Each axis of a small router is driven by a stepper through this part, which joins the motor's shaft to the lead screw.

Distances are from the motor's face:
- The shaft is 5 mm, 20 long, with a flat 2 mm from its axis over the last 15 mm. A 2 mm high pilot surrounds it.
- The lead screw is 8 mm with a rolled thread. Its end is bevelled over 1.1 mm, and it begins where the shaft ends, on the same axis.
- Torque is up to 0.25 N m and thrust 120 N both ways, with no play when reversing.
- At the end of travel a moving plastic part comes over the screw's side of the joint. It has a 16 mm round recess whose floor stops 31 mm from the motor's face. Nothing may catch there.
- It has to come apart with a hex key.
- The shop needs 15,000 a year.

A flexible coupling would give under 120 N of thrust and show up as lost motion, so this one is rigid: a turned sleeve in 6061, 14 mm across and 25 mm long. It sits 4.5 mm off the motor's face and ends at 29.5 mm, inside the recess with 1.5 mm to spare.

The 5 mm bore is 15.5 mm deep and the 8 mm bore takes the other 9.5 mm, so they meet where shaft and screw touch. Push then goes straight from metal to metal, and only pull and torque rely on the set screws.

There are two M4 holes at each end, at right angles and 5 mm in. On the motor's side one screw bears on the flat. On the lead screw's side that position is past the bevel, on full thread. The wall there is 3 mm, so 3 mm set screws end flush and can't catch in the recess.

CAD program (FreeCAD, mm):

```python
"""Coupling. The motor's end is at z = 0."""

import FreeCAD as App
import Part
from FreeCAD import Vector

LEAD_IN = 0.5
SCREW_D = 8
COUPLING_D = 14
COUPLING_L = 25
COUPLING_GAP = 4.5  # from the motor's face
COUPLING_SCREW_AT = 5  # from each end; the flat tips on the lead screw are wider than its grooves
SHAFT_D = 5
SHAFT_L = 20  # a stock length, from the face
SHAFT_BORE = SHAFT_L - COUPLING_GAP  # its length in the coupling
X = Vector(1, 0, 0)
Z = Vector(0, 0, 1)


def seat(d, depth, mouth, direction):
    """A bore from its mouth along direction, with a lead-in at its mouth."""
    bore = Part.makeCylinder(d / 2, depth, mouth, direction)
    lead_in = Part.makeCone(d / 2 + LEAD_IN, d / 2, LEAD_IN, mouth, direction)
    return bore.fuse(lead_in)


COUPLING_SCREWS = [(z, angle) for z in (COUPLING_SCREW_AT, COUPLING_L - COUPLING_SCREW_AT) for angle in (0, 90)]

coupling = Part.makeCylinder(COUPLING_D / 2, COUPLING_L)
coupling = coupling.makeChamfer(LEAD_IN, [e for e in coupling.Edges if isinstance(e.Curve, Part.Circle)])
coupling = coupling.cut(seat(SHAFT_D, SHAFT_BORE, Vector(0, 0, 0), Z))
coupling = coupling.cut(seat(SCREW_D, COUPLING_L - SHAFT_BORE, Vector(0, 0, COUPLING_L), -Z))
for z, angle in COUPLING_SCREWS:
    direction = App.Rotation(Z, angle).multVec(X)
    coupling = coupling.cut(Part.makeCylinder(4 / 2, COUPLING_D, Vector(0, 0, z), direction))

result = coupling.removeSplitter()
Part.show(result)
```
